This cross wall of a low towing vehicle stands at the step between the raised deck and the lower control nose. 200 a year.

Datum: x = 0 on the centre line, y = 0 at the step with the nose toward −y, z = 0 on the floor; mm.

- Fits between the side walls' inner faces at x ±194.
- The deck's top is at z 285 and its front edge at y 31; the step up to it must be closed.
- Locates two 8 mm plates for welding, each by two tabs 36 wide at x ±100: the bridge from behind, underside at z 156, and the nose floor from in front, underside at z 105.
- Cable looms pass at x ±160, z 198, in grommets for 44 mm holes.
- The nose lid (4 kg, hinged at y −25, z 249.5) falls open onto the top edge, which must not mark it.
- Up to 700 N of tow pull arrives through the bridge, shared with the side walls.
- Dry indoor use.

One sheet has to close the step, hold two plates square and catch the lid. I laser-cut it from 4 mm S235 and bend it once; it is then welded into the body and powder-coated with it.

The bend turns the top back as a 30 mm flange, level with the deck and 1 mm short of its edge. With a 4 mm inside radius the outer corner is 8 mm round, so the open lid lies on a smooth edge that needs no extra work.

The sheet is 388 mm wide and fills the space between the walls. Four slots of 36.2 × 8.2 mm take the tabs with 0.2 mm of play, so the two plates find their height without a jig. Their pull then goes into welds along the whole width. The two 44 mm loom holes lie outboard of the slots and above the bridge. The web runs down to z 52.

CAD program (build123d, mm):

```python
"""Front bulkhead."""

from build123d import *

WIDTH = 400
HEIGHT = 285
WALL = 6
PLATE = 8
BULKHEAD = 4
INNER = WIDTH / 2 - WALL
NOSE_BOTTOM = 105
SHELF_Z = 52
DECK_Y = (31, 742)
DECK_GAP = 1
BRIDGE_Z = 156
GROMMET_X = 160
GROMMET_HOLE = 44
FRONT_GROMMET_Z = 198
TENON_X, TENON_W, TENON_PLAY = 100, 36, 0.2  # tabs in slots locate the plates for welding
UP = Rot(0, 0, 0)
FORE = Rot(90, 0, 0)


def grid(dx, dy, x=0, y=0):
    """The corners of a rectangle about x, y; its two ends if one side is 0."""
    return [(x + i, y + j) for i in sorted({-dx / 2, dx / 2}) for j in sorted({-dy / 2, dy / 2})]


def folded(points, t, r, plane=Plane.XY):
    """The section of a folded sheet: one face runs through the points, the metal lies to their left, r is the inside radius."""
    face = [Vector(*p) for p in points]
    ways = [(b - a).normalized() for a, b in zip(face, face[1:])]
    left = [Vector(-w.Y, w.X) for w in ways]
    back = [face[0] + left[0] * t, *(p + (m + n) * (t / (1 + m.dot(n))) for p, m, n in zip(face[1:], left, left[1:])), face[-1] + left[-1] * t]
    with BuildSketch(plane) as section:
        Polygon(*face, *back[::-1], align=None)
        for p, q, u, v in zip(face[1:], back[1:], ways, ways[1:]):
            inside, outside = (q, p) if u.cross(v).Z > 0 else (p, q)
            fillet(section.vertices().sort_by_distance(outside)[0], r + t)
            fillet(section.vertices().sort_by_distance(inside)[0], r)
    return section.sketch


def drill(places, d, depth=None):
    with Locations(*places):
        Hole(d / 2, depth)


def tenons(y, z, play=0.0):
    """Two tabs of a plate whose underside is at z, in a bulkhead that begins at y; with play, their slots."""
    with Locations(*on(z + PLATE / 2, grid(2 * TENON_X, 0, 0, y + BULKHEAD / 2))):
        Box(TENON_W + play, BULKHEAD, PLATE + play, mode=Mode.SUBTRACT if play else Mode.ADD)


def on(z, points, way=UP):
    return [Pos(x, y, z) * way for x, y in points]


with BuildPart() as bulkhead:
    extrude(folded([(DECK_Y[0] - DECK_GAP, HEIGHT), (0, HEIGHT), (0, SHELF_Z)], BULKHEAD, BULKHEAD, Plane.YZ), amount=INNER, both=True)
    drill([Pos(s * GROMMET_X, 0, FRONT_GROMMET_Z) * FORE for s in (-1, 1)], GROMMET_HOLE)
    tenons(0, BRIDGE_Z, TENON_PLAY)
    tenons(0, NOSE_BOTTOM, TENON_PLAY)

result = bulkhead.part
```
